- A cross pin that lets a boom strut hinge under the boom, and slide out of its seat if the boom is lifted.
- It sits fast in a 10 mm reamed hole through a finger 20 mm thick; datum, the finger's middle.
- Its ends lie in two slots 10.3 mm wide, in cheeks 6 mm thick whose outer faces are 18.5 mm either side of the datum.
- Between finger and cheeks are 2.5 mm gaps. Each holds a nylon washer with a 9.8 mm bore, which must stay on the pin when it leaves the slots.
- 3 kN across the pin, half on each cheek, without yielding.
- Wet with salt water; 1,500 a year.

The pin must pass through the finger easily and then stay put, so it has two diameters. The ends are 9.95 mm and slip through the 10 mm hole. The middle 16 mm is knurled to 10.05 mm and bites, inside the finger's 20 mm.

The same 9.95 mm ends hold the washers 0.15 mm tight, and run in the slots with 0.35 mm of play.

Bending sets the material. At mid-length the moment is 3,000 N × (20 + 2 × 6 + 4 × 2.5) / 8 = 15.8 Nm, which gives 158 MPa. Stainless 316 yields at 205 MPa and stands salt water.

At 39 mm long, the pin stands 1 mm proud of each cheek, so its 0.5 mm end chamfers lie outside the slots and the cheeks bear on full diameter. The chamfers lead the pin into finger and washers. It is turned from bar, tumbled and passivated.

The model, in CadQuery:

```python
"""Sliding pin."""

import cadquery as cq

PIN_CHAMFER = 0.5
SLIDE_PIN_D, SLIDE_PIN_L = 10, 39
PIN_EASE, KNURL_L, PRESS = 0.05, 16, 0.05  # the ends slip through the finger, the knurled middle bites in it

result = (
    cq.Workplane("XY")
    .circle((SLIDE_PIN_D - PIN_EASE) / 2)
    .extrude(SLIDE_PIN_L / 2, both=True)
    .faces("<Z or >Z")
    .edges()
    .chamfer(PIN_CHAMFER)
    .union(cq.Workplane("XY").circle((SLIDE_PIN_D + PRESS) / 2).extrude(KNURL_L / 2, both=True))
)
```
